- Carries the washable cloth of a turning cleaning pad, two per robot: 100,000 a year.
- Datum: pad axis, glass at z = 0; mm.
- The drive disc above: 90 across, underside z = 14, top z = 16. It has six slots, 8.6 wide, from radius 32 to 35.2, and a centring rim 82 across that reaches down to z = 8.6.
- The body's floor is at z = 19.5.
- The cloth is foam-backed pile, 4 thick. It wraps the outer edge to 145 across, has an opening of 82 below, and an elastic hem that slopes up by 16 degrees to an edge 95 across.
- It should touch the glass only outside radius 58 or so.
- Torque to the cloth: 2 N m. Suction presses the pad on with 36 N, and air must not leak in between disc and holder.
- Users pull it off by hand, without tools, and wet it often.

Hooks that flex at every wash and stay wet point to polypropylene, injection moulded.

Six hooks, 8 mm wide and 1.2 mm thick, fit the disc's slots. Each barb catches 1 mm behind the slot's edge. With about 9.3 mm of free length the strain is 1.5 × 1.2 × 1 / 9.3² = 2 per cent, which this material stands. The barb's back slopes, so the ring can be peeled off. The tips end 1.1 mm under the body's floor.

A round wall fits over the disc's rim, and its top seals against the disc's underside. Outside it the 1.8 mm plate steps down by 1.5 mm between radius 53 and 59, so that only the outer band of cloth meets the glass. Twelve ribs under the hem stiffen the plate, because the disc presses near radius 42 and the glass pushes back further out.

The edge is a 3 mm bead, kind to the cloth. Thirty studs at radius 63 bite into the foam: 2 / 0.063 / 30 = 1.1 N each.

The part in build123d (millimetres):

```python
"""Holder ring."""

import math
from build123d import *

PLATE = 2
DRAFT = 1
CLOTH_D, CLOTH_T, CLOTH_HOLE, HEM_HOLE, HEM_SLOPE = 145, 4, 82, 95, 16
HOLDER_RIM, HOLDER_T = 3, 1.8
LAND_R, RELIEF = 59, (53, HOLDER_RIM / 2)  # the cloth seals outside LAND_R, on a circle of 128; further in it stands clear of the glass
STUDS = (30, 63, 0.9, 1.6)  # count, radius, tip, height: they bite into the cloth's foam and drive it, 1.1 N each at 2 N m
EDGE_Z = CLOTH_T + HOLDER_RIM / 2  # the middle of the holder's bead
EDGE_R = CLOTH_D / 2 - EDGE_Z
DISC_Z = 14
SNAPS = 6
SNAP_R = 32
SNAP_W = 8
SNAP_T = 1.2
BARB, RELEASE = 1, 60  # the barb's back slopes, so that each hook lets go at about 25 N and the pad peels off by hand


def tan(degrees):
    return math.tan(math.radians(degrees))


def polar(r, degrees):
    return Vector(r, 0).rotate(Axis.Z, degrees)


def post(at, root, tip, d, draft=DRAFT):
    """A boss or core pin along z, d across at its tip."""
    plane = Plane((*tuple(at)[:2], root), x_dir=(1, 0, 0), z_dir=(0, 0, tip - root))
    if not draft:
        return Solid.make_cylinder(d / 2, abs(tip - root), plane)
    return Solid.make_cone(d / 2 + abs(tip - root) * tan(draft), d / 2, abs(tip - root), plane)


def drafted(outline, root, tip, draft=DRAFT):
    """A prism along z with the outline at its tip; the outline is a function of how far it is grown."""
    return Solid.make_loft([outline(abs(tip - root) * tan(draft)).moved(Pos(0, 0, root)), outline(0).moved(Pos(0, 0, tip))], True)


def polygon(points, grow=0.0, radius=0.0):
    """A convex outline, its points anticlockwise, moved out by grow and rounded."""
    points = [Vector(p) for p in points]
    out = [(b - a).normalized().cross(Vector(0, 0, 1)) for a, b in zip(points, points[1:] + points[:1])]
    wire = Wire.make_polygon([p + (m + n) * (grow / (1 + m.dot(n))) for p, m, n in zip(points, out[-1:] + out, out)])
    return Face(wire).fillet_2d(radius + grow, wire.vertices()).outer_wire() if radius else wire


def rib(x, y, root, tip, radius=0.0, draft=0.5):
    """A drafted block between two x and two y."""
    (x0, x1), (y0, y1) = sorted(x), sorted(y)
    return drafted(lambda grow: polygon([(x0, y0), (x1, y0), (x1, y1), (x0, y1)], grow, radius), root, tip, draft)


def span(middle, width):
    return middle - width / 2, middle + width / 2


def section(*points):
    """A half section in radius and height, to revolve about z."""
    return Face(Wire.make_polygon([(r, 0, z) for r, z in points]))


HEM_OUT = polar(1, 90 - HEM_SLOPE)
HEM_TOP = EDGE_Z + EDGE_Z / HEM_OUT.Y + (EDGE_R - HEM_HOLE / 2 - CLOTH_T) * tan(HEM_SLOPE)


def cloth_back(lower=0.0):
    """Radius and height along the cloth's face, from its opening out: on the holder, or so much lower."""
    shift = lower * tan(math.degrees(math.atan2(RELIEF[1], LAND_R - RELIEF[0])) / 2)
    high, low = CLOTH_T + RELIEF[1] - lower, CLOTH_T - lower
    return [(CLOTH_HOLE / 2 + CLOTH_T, high), (RELIEF[0] - shift, high), (LAND_R - shift, low), (EDGE_R, low)]


HOOK_Z = CLOTH_T + RELIEF[1] + 0.3
BARB_Z = DISC_Z + PLATE + BARB / tan(RELEASE)  # the barb's crest


def tapered(*levels):
    """A block through levels of: from x, to x, half width, z."""
    return Solid.make_loft([polygon([(x0, -w), (x1, -w), (x1, w), (x0, w)]).moved(Pos(0, 0, z)) for x0, x1, w, z in levels], True)


r, wall, front, half = EDGE_R, CLOTH_HOLE / 2, SNAP_R + 0.1, SNAP_W / 2
back, under, over = front + SNAP_T, cloth_back()[1:], cloth_back(-HOLDER_T)[1:]
floor, (count, radius, tip, high) = over[0][1], STUDS
with BuildPart() as hook:  # its tip tapers both ways, to find its slot
    add(tapered((front + 0.1, back + 0.15, half + 0.75, HOOK_Z), (front, back + 0.02, half + 0.04, DISC_Z + PLATE - 0.1),
                (SNAP_R - BARB, back, half, BARB_Z), (SNAP_R + 0.4, back - 0.1, half - 2, BARB_Z + 1.8)))
with BuildPart() as stay:  # under the hem
    add(rib((wall + 1, r), span(0, 1.2), CLOTH_T, HEM_TOP - CLOTH_T))
    revolve(section((0, floor - 1), *cloth_back(-0.8)[1:], (r, CLOTH_T + HOLDER_T + 1.1), (0, CLOTH_T + HOLDER_T + 1.1 + r * tan(HEM_SLOPE))), Axis.Z, mode=Mode.INTERSECT)
with BuildPart() as ring:
    with BuildSketch(Plane.XZ):
        with Locations((r, EDGE_Z)):
            Circle(HOLDER_RIM / 2)
        Polygon((front + 0.7, under[0][1]), *under, *over[::-1], (wall + 1.9, floor), (wall + 1.75, DISC_Z),
                (wall + 0.75, DISC_Z), (wall + 0.15, DISC_Z - 0.8), (wall + 0.05, floor), (front + 0.7, floor), align=None)  # the wall's top seals on the disc
    revolve(axis=Axis.Z)
    with PolarLocations(0, 2 * SNAPS, 90 / SNAPS):
        add(stay.part)
    with PolarLocations(0, SNAPS):
        add(hook.part)
    with PolarLocations(radius, count):
        add(post((0, 0), CLOTH_T + 0.2, CLOTH_T - high, tip, 12))

result = ring.part
```
